- One of a pair that carries two shelves in a robot's open-topped body and keeps the battery from sliding endwise.
- Datum: the deck's top surface, z = 0, on the post's centre line; x fore and aft.
- Deck: 3 mm thick, with a slot 20.3 × 3.3 mm.
- Shelves: 3 mm thick, 42 mm along x, lowered from above. The lower one also has a nose that reaches 46 mm ahead of the centre line. Undersides at z = 25 and z = 45. The side walls fix these heights too.
- Battery: on the upper shelf, z = 48 to 63, 30 mm along x, 57 mm long. The posts' facing sides are 59 mm apart. It must lift straight out.
- The battery's lead leaves its end at x = −12, right beside the post.
- The body's rim is at z = 75.5.
- Load: 10 N down on the lower shelf, 33 mm ahead of the centre line, shared by both posts.
- Yearly need: 40.

Two shelves at fixed heights suggest a post with steps: each shelf drops over it until it lands on a ledge. I cut it by laser from 3 mm birch plywood, so the heights come from the cut and nobody has to measure while gluing.

The post is 34 mm wide up to z = 25, 26 mm up to z = 45, and 18 mm above that. Each shelf rests on a ledge at both sides, about 3 mm wide after play and chamfer. The 0.8 mm chamfers on the two narrower steps lead the shelves on.

The head rises to z = 60, 12 mm above the upper shelf. It stops the pack over most of its height and stays 3 mm below its top. Its edge is at x = −9, so the lead at −12 passes beside it.

A 20 mm tenon is glued into the deck. The press bends it with 5 N × 33 mm = 165 N·mm, under 1 MPa.

CAD program (CadQuery, mm):

```python
"""Shelf post. y is the height above the upper deck. Its steps hold both shelves level for the walls, and its head stops the battery endwise."""

import cadquery as cq

PLY = 3                              # body
LEG_PLY = 5                          # legs and feet
LEAD_IN = 0.8                        # chamfer on the corners of every tab
GROMMET_LIP = 1.2
EYELET_FLANGE = 0.3
EAR_GAP = GROMMET_LIP + EYELET_FLANGE
BAR_FACE = 17.5
LEG_L = 43
LEG_LIFT = 1                         # lower edge above the ankle axis
FRAME_AXIS = 14                      # ankle axis above the foot
ANKLE_Z = LEG_PLY + FRAME_AXIS
LEG_TOP = ANKLE_Z + LEG_LIFT + LEG_L
HIP_DECK_Z = LEG_TOP + BAR_FACE + EAR_GAP + PLY / 2
DECK_RISE = 30.5
UPPER_DECK_Z = HIP_DECK_Z + DECK_RISE
SWITCH_SHELF_Z = UPPER_DECK_Z + 28
BATTERY_SHELF_Z = SWITCH_SHELF_Z + 20
BATTERY_STOP_H = 12
POST_FOOT_W, POST_WAIST_W, POST_HEAD_W = 34, 26, 18      # a shelf lies on each step
POST_TENON = 20


def tab_strip(width, height):
    """A strip that ends in tabs, with a lead-in at each corner."""
    return (
        cq.Workplane("XY")
        .box(width, height, PLY, centered=(True, True, False))
        .edges("|Z")
        .chamfer(LEAD_IN)
    )


steps = ((POST_FOOT_W, SWITCH_SHELF_Z - UPPER_DECK_Z - PLY), (POST_WAIST_W, BATTERY_SHELF_Z - UPPER_DECK_Z - PLY),
         (POST_HEAD_W, BATTERY_SHELF_Z - UPPER_DECK_Z + BATTERY_STOP_H))
post = tab_strip(POST_TENON, 2 * PLY)
for width, height in steps:
    step = (
        cq.Workplane("XY")
        .box(width, height, PLY, centered=(True, False, False))
        .edges("|Z and >Y")
        .chamfer(LEAD_IN)
    )
    post = post.union(step)

result = post
```
